Job: fix a cable-carrying arm to the back of a moving column so that it can be taken off again. Quantity: 12 a year.

The column's rear face is 160 mm wide and leans 8 degrees; the arm is level. Four M8 threads are in that face, 30 and 90 mm from its outer edge and 76 mm apart in height. The arm is a steel bar 100 wide and 20 thick, running from 5 to 105 mm from the same edge. It meets the foot about 2 mm above the middle of the threads and is welded on.

Arm, chain end and hoses weigh 15 kg together, with their centre 440 mm behind the column. A technician must get a spanner on all four screws with the arm in place.

The arm pulls on the screws with 15 x 9.81 x 0.44 = 65 N m. Over 76 mm of height that is about 430 N on each upper screw, so M8 is plenty and the plate needs little thickness. Between weld and screws a 10 mm plate sees about 11 MPa.

A piece of S235 flat bar, 120 wide and 110 high, does the job. It ends flush with the column's outer edge and leaves 5 mm beside the arm on that edge and 15 mm on the other, for the welds. Above and below, it reaches 17 mm past the screws.

The four 9 mm holes lie well above and below the arm. About 18 mm stay free between its upper side and the bolt heads, enough for a spanner. The foot itself stays square; the 8 degrees are left to the cut on the arm's end.

The model, in CadQuery:

```python
"""Chain arm foot, drawn where it sits on the machine.

The column's outer edge is at x = 160 and its rear face at y = 34; z runs up along the leaning column, with the middle of the threads at 560.
"""

import math
import cadquery as cq

DEPTH = 200
PAD_T = 10
BED_T = 2
COLUMN_D = 200
COLUMN_PAD_T = 20
LOWER_CHAIN = (45, 80, 105, 6, 11)
BEND_LINKS = 7
LOWER_CHAIN_AT = (-386, -720, 417.5)
CHAIN_FOOT = 110
CHAIN_FOOT_T = 10
CHAIN_FOOT_Z = 560
CHAIN_FOOT_SCREWS = [(x, CHAIN_FOOT_Z + k * 38) for x in (70, 130) for k in (-1, 1)]
BLOCK_30 = (42, 6, 90, 58, 16, 97.4, 70, 52, 72, 3, 10, 13)
CLEAR = {4: 4.5, 5: 5.5, 6: 6.6, 8: 9, 10: 11, 12: 13.5}
RAIL_SEAT = DEPTH + PAD_T + BED_T
END_Y = RAIL_SEAT + BLOCK_30[0]
COLUMN_Y = (END_Y - COLUMN_PAD_T - COLUMN_D, END_Y - COLUMN_PAD_T)


def chain_pitch(chain):
    return 2 * chain[2] * math.sin(math.pi / 2 / BEND_LINKS)


CHAIN_ARM_X = round(LOWER_CHAIN_AT[0] + (LOWER_CHAIN[4] - 0.5) * chain_pitch(LOWER_CHAIN))

foot = (
    cq.Workplane("XZ", origin=(0, COLUMN_Y[0], 0))
    .moveTo(CHAIN_ARM_X - 5, CHAIN_FOOT_Z)
    .rect(CHAIN_FOOT + 10, CHAIN_FOOT)
    .pushPoints(CHAIN_FOOT_SCREWS)
    .circle(CLEAR[8] / 2)
    .extrude(CHAIN_FOOT_T)
)

result = foot
```
